This is the right eyecup of a pair of flying goggles: it holds the lens, keeps out wind and carries the strap's pull.

Datum: the lens cylinder's upright axis, angles from straight ahead, heights from the hinge's middle.

- Lens: 56.8 mm mean radius, 2.8 to 1.6 mm thick. Its edge line runs from -4.5° (straight, ±4.7 mm high) to 85° (straight, -6.7 to 10.3 mm), with its top at 18 and bottom at -37.6 mm. A V stands 1.4 mm outside the line and needs 0.6 mm of sponge round it. The lens must be changeable.
- Nose: a hinge leaf 9.2 mm high, two 1.5 mm rivets.
- Temple: two clamp lugs 9 mm wide, drawn together by an upright screw. Their rivets sit 7.1 mm above and below height 1.8. The upper pair also holds a 0.3 mm cover, 12 mm wide, inside the wall; it reaches 4 mm below that height.
- Rear: a stretched rubber cushion.

Strap snatch 50 N, temple to nose. Ventilate it, but stop 1.5 mm grit. Rain, salt air; 25 g at most. 30,000 a year, plus mirrored lefts.

A changeable lens and a light shell point to one springy piece that closes round the glass. I draw it from 0.5 mm brass, redraw it after a single anneal, and roll the rim. That leaves it hard, as it must be to spring open for the lens.

The rim is a groove of 2 mm inside radius, which leaves the 0.6 mm for sponge round the V. Behind it the wall steps in 0.8 to 2.3 mm from the edge line and backs the glass. The wall is 13.5 mm deep and flares to the rear, where a small flange turned outward holds the cushion.

A 1.5 mm slit through the temple, between the lugs, gives the screw its take-up. It would let in wind and grit, so the cover bridges it from inside. The wall is flat there and at the nose, so lugs and leaf have a flat seat. Rivet holes are 1.6 mm.

Sixteen 1.3 mm vents, eight above and eight below, give 21 mm² and stop the grit. Two more 1.6 mm holes locate a hood over the top row.

The model, in FreeCAD:

```python
"""Right cup. Y is the lens cylinder's upright axis; Z, the way the cup is drawn, points 27 degrees from straight ahead toward the temple."""

import FreeCAD as App
import Part
from FreeCAD import Vector
from math import acos, atan2, cos, degrees, radians, sin

LENS_R = 56.8
CUP_T, CUP_DEPTH, CUP_ANGLE = 0.5, 13.5, 27
GROOVE_R, NECK_R, LIP_WRAP = 2, 1, 10
LEDGE, LEDGE_GAIN = 0.6, 0.4  # the wall steps in behind the lens, further where it flares, and seats the glass against a blow
FLANGE_R, FLANGE_W = 1, 1.8  # rear flange under the cushion's lip
NOSE_FLAT, TEMPLE_FLAT, TEMPLE_Z = 4.7, 8.5, 1.8  # flat seats for the hinge leaf and the lugs
SLIT = 1.5  # between the cup's two ends at the temple: the screw's take-up
BROW = [(-4.5, NOSE_FLAT, 1, 3.6, 16), (-1.2, 8.5, 2, 3.6, 15.5), (8.5, 12.5, 3.6, 5.2, 14), (20, 16, 4.2, 6.5, 13.5), (35, 18, 4.3, 7.5, 12.5),
        (50, 18, 4, 7.2, 12.5), (65, 16.8, 3.6, 6.2, 12.5), (79.5, 14, 3.6, 5, 12), (85, TEMPLE_Z + TEMPLE_FLAT, 4, 4.5, 11.5)]
CHEEK = [(85, TEMPLE_Z - TEMPLE_FLAT, 4, 4.5, 10.5), (81, -13.5, 3.7, 5.6, 9.5), (71.5, -21.5, 3.4, 7, 8.5), (57, -30.3, 3.4, 8.5, 9), (42, -36, 3.3, 9.5, 11.5),
         (28, -37.6, 3.2, 9.8, 13), (16, -34.5, 2.2, 7.8, 12.5), (8, -28, 1, 5, 12.5), (4.5, -23, 0.7, 3.8, 15.5), (1.5, -17.5, 0.6, 3.3, 14.5),
         (-2.5, -10.5, 0.8, 3.4, 15), (-4.5, -NOSE_FLAT, 1, 3.6, 16)]
HOOD_ANGLES = (32, 37.5, 58)
HOOD_R = 3.6
HOOD_TAB_AT = 0.3
VENT_D, VENT_AT, VENT_COUNT, VENT_PITCH = 1.3, 0.55, 8, 2.7  # they keep out a 1.5 mm grain
TOP_VENT, LOW_VENT, LOW_VENT_AT = 38.5, 36, 0.34  # one row under the hood, one in the lee of the lower rim
RIVET_HOLE = 1.6
RIVET_AT = 9
RIVET_PITCH = 4.6
LUG_AT = 8.1
LUG_RIVET = 7.1


def spline(p, k, start, end):
    """A cubic edge through points at the parameters k, with the given derivatives at its two ends."""
    n = len(p)
    t = [k[0], *k, k[-1]]
    poles, ratios = [p[0] + start * ((k[1] - k[0]) / 3)], [0]
    for i in range(1, n - 1):
        a, b, c, d, e = t[i - 1:i + 4]
        before = (d - c) ** 2 / ((d - a) * (d - b))
        after = (c - b) ** 2 / ((e - b) * (d - b))
        pivot = 1 - before - after - before * ratios[-1]
        poles.append((p[i] - poles[-1] * before) * (1 / pivot))
        ratios.append(after / pivot)
    poles.append(p[-1] - end * ((k[-1] - k[-2]) / 3))
    for i in range(n - 2, 0, -1):
        poles[i] = poles[i] - poles[i + 1] * ratios[i]
    curve = Part.BSplineCurve()
    curve.buildFromPolesMultsKnots([p[0], *poles, p[-1]], [4] + [1] * (n - 2) + [4], k, False, 3)
    return curve.toShape()


def curves(points):
    """Brow, temple, cheek and nose edges through a point for each row of BROW and CHEEK."""
    n = len(BROW)
    temple, nose = (points[n] - points[n - 1]).normalize(), (points[0] - points[-1]).normalize()

    def curve(p, k, start, end):
        return spline(p, k, start * ((p[1] - p[0]).Length / (k[1] - k[0])), end * ((p[-1] - p[-2]).Length / (k[-1] - k[-2])))

    return [curve(points[:n], KNOTS[:n], nose, temple), Part.LineSegment(points[n - 1], points[n]).toShape(),
            curve(points[n:], KNOTS[n:], temple, nose), Part.LineSegment(points[-1], points[0]).toShape()]


def loop(points):
    """A closed line through a point for each row of BROW and CHEEK, straight at the temple and at the nose."""
    return Part.Wire(curves(points))


def tangents_at(points):
    """The direction of the loop at each of its points."""
    brow, _, cheek, _ = curves(points)
    return [(brow if i < len(BROW) else cheek).tangentAt(k) for i, k in enumerate(KNOTS)]


def on_lens(angle, height):
    a = radians(angle - CUP_ANGLE)
    return Vector(LENS_R * sin(a), height, LENS_R * cos(a))


def frame(origin, x, z):
    """The placement of a plane from its origin, x direction and normal."""
    return App.Placement(origin, App.Rotation(x, z.cross(x), z, "ZXY"))


def x_dir(plane):
    return plane.Rotation.multVec(Vector(1, 0, 0))


def y_dir(plane):
    return plane.Rotation.multVec(Vector(0, 1, 0))


def z_dir(plane):
    return plane.Rotation.multVec(Vector(0, 0, 1))


def across(along, point, forward):
    """The plane square to a line at a point: x out of the cup, y forward."""
    return frame(point, forward.cross(along), along)


def spot(plane, x, y):
    return plane.multVec(Vector(x, y, 0))


def shifted(plane, x, y):
    return App.Placement(spot(plane, x, y), plane.Rotation)


def stations():
    """For each row, the section planes at the lens's edge and at the wall's front and rear, and the ledge."""
    rows, rim = BROW + CHEEK, tangents_at(RIM)
    ledges = [LEDGE + LEDGE_GAIN * row[2] for row in rows]
    back = [p + x_dir(across(t, p, Vector(0, 0, 1))) * (row[2] + ledge) - Vector(0, 0, CUP_DEPTH)
            for p, t, row, ledge in zip(RIM, rim, rows, ledges)]
    return [(across(t, p, Vector(p.x, 0, p.z)), shifted(across(t, p, p - q), -ledge, 0), shifted(across(u, q, p - q), -ledge, 0), ledge)
            for p, q, t, u, ledge in zip(RIM, back, rim, tangents_at(back), ledges)]


RIM = [on_lens(*row[:2]) for row in BROW + CHEEK]
KNOTS = [0.0]
for a, b in zip(RIM, RIM[1:]):
    KNOTS.append(KNOTS[-1] + (b - a).Length)
STATIONS = stations()


def arc(plane, centre, radius, start, end, steps=8):
    """Points along an arc."""
    angles = [radians(start + (end - start) * k / steps) for k in range(steps + 1)]
    return [spot(plane, centre[0] + radius * cos(a), centre[1] + radius * sin(a)) for a in angles]


def chain(items):
    """Rows of points in order, with the gaps between them bridged by straight lines."""
    gaps = [[a[-1], b[0]] for a, b in zip(items, items[1:] + items[:1]) if (a[-1] - b[0]).Length > 1e-4]
    return gaps + [i for i in items if len(i) > 1]


def skin(section):
    """The faces that a section sweeps as it is carried round the rim: brow, temple, cheek and nose for each of its lines."""
    faces = []
    for strips in zip(*[section(*s) for s in STATIONS]):
        loops = [loop(list(points)) for points in zip(*strips)]
        faces += Part.makeLoft(loops, False, False, False, 8).Faces
    return faces


def carried(section):
    shell = Part.makeCompound(skin(section))
    shell.sewShape()
    return Part.makeSolid(shell)


def wall_plane(station, behind, height=0):
    """On the outside of a flat seat of the wall: x rearward, z outward."""
    _, front, rear, _ = station
    way = (rear.Base - front.Base).normalize()
    at = spot(front, CUP_T, 0) + way * behind
    return frame(Vector(at.x, height, at.z), way, x_dir(front))


def wall_line(share, height):
    """The line along the outside of the top wall (height 1) or the bottom wall (-1) at a share of its depth."""
    brow, _, cheek, _ = curves([spot(front, CUP_T, 0) * (1 - share) + spot(rear, CUP_T, 0) * share for _, front, rear, _ in STATIONS])
    return brow if height > 0 else cheek


def nearest(line, height, way):
    """The parameter where a wall line runs square to the way to a target."""
    knots = KNOTS[:len(BROW)] if height > 0 else KNOTS[len(BROW):]
    low, high = knots[0], knots[-1]
    for _ in range(50):
        middle = (low + high) / 2
        if way(line.valueAt(middle)).dot(line.tangentAt(middle)) > 0:
            low = middle
        else:
            high = middle
    return (low + high) / 2


def on_wall(angle, height=1, share=VENT_AT):
    """The plane that touches the top wall (height 1) or the bottom wall (-1) at a share of its depth: x along the wall, z outward."""
    line, rear = wall_line(share, height), wall_line(1, height)
    near = on_lens(angle, 0) - Vector(0, 0, share * CUP_DEPTH)
    t = nearest(line, height, lambda p: Vector(near.x - p.x, 0, near.z - p.z))
    at, along = line.valueAt(t), line.tangentAt(t)
    behind = rear.valueAt(nearest(rear, height, lambda p: at - p))
    return frame(at, along, along.cross(behind - at))


def flange(rear, out):
    """The wall's rear end, on its inner face (out = 0) or its outer (out = CUP_T)."""
    r = FLANGE_R + CUP_T
    return [arc(rear, (r, r), r - out, 180, 270), [spot(rear, FLANGE_W, out)]]


def backward(items):
    return [i[::-1] for i in items[::-1]]


def lip_angle(lens, front):
    return degrees(atan2(y_dir(lens).dot(y_dir(front)), y_dir(lens).dot(x_dir(front)))) + LIP_WRAP


def neck_angle(ledge):
    return degrees(acos((CUP_T + NECK_R - ledge) / (GROOVE_R + CUP_T + NECK_R)))


def cup_section(lens, front, rear, ledge):
    neck = neck_angle(ledge)

    def side(out):
        return [arc(front, (ledge, 0), GROOVE_R + out, lip_angle(lens, front), -neck),
                arc(front, (CUP_T + NECK_R, -(GROOVE_R + CUP_T + NECK_R) * sin(radians(neck))), NECK_R + CUP_T - out, 180 - neck, 180),
                *flange(rear, out)]

    return chain(side(CUP_T) + backward(side(0)))


NOSE = wall_plane(STATIONS[0], 0)
TEMPLE = wall_plane(STATIONS[len(BROW)], LUG_AT, TEMPLE_Z)
HOOD_SEAT = on_wall(HOOD_ANGLES[1])
HOOD_POINTS = [HOOD_SEAT.inverse().multVec(on_wall(a).Base) for a in HOOD_ANGLES]
HOOD_PATH = Part.Arc(*[Vector(p.x, p.y, 0) for p in HOOD_POINTS]).toShape()
HOOD_TAB = HOOD_PATH.FirstParameter + HOOD_TAB_AT * (HOOD_PATH.LastParameter - HOOD_PATH.FirstParameter)
HOOD_TABS = [HOOD_PATH.valueAt(HOOD_TAB) + Vector(0, 0, side).cross(HOOD_PATH.tangentAt(HOOD_TAB)) * (HOOD_R - CUP_T / 2)
             for side in (1, -1)]
FIXINGS = [*[shifted(NOSE, RIVET_AT, side * RIVET_PITCH / 2) for side in (1, -1)],
           *[shifted(TEMPLE, side * RIVET_PITCH / 2, end * LUG_RIVET) for side in (1, -1) for end in (1, -1)],
           *[shifted(HOOD_SEAT, tab.x, tab.y) for tab in HOOD_TABS]]
VENTS = [seat for k in range(VENT_COUNT) for seat in (on_wall(TOP_VENT + k * VENT_PITCH), on_wall(LOW_VENT + k * VENT_PITCH, -1, LOW_VENT_AT))]


def pins(seats, diameter, length):
    """A cylinder through each seat, centred on it."""
    return [Part.makeCylinder(diameter / 2, length, s.Base - z_dir(s) * (length / 2), z_dir(s)) for s in seats]


def make_cup():
    slit = Part.makeBox(3 * CUP_DEPTH, SLIT, CUP_DEPTH, Vector(-1.5 * CUP_DEPTH, -SLIT / 2, -CUP_DEPTH / 2))
    slit.Placement = TEMPLE
    cup = carried(cup_section)
    cup = cup.cut(pins(VENTS, VENT_D, 2))
    cup = cup.cut(pins(FIXINGS, RIVET_HOLE, 3))
    return cup.cut(slit)


result = make_cup()
Part.show(result)
```
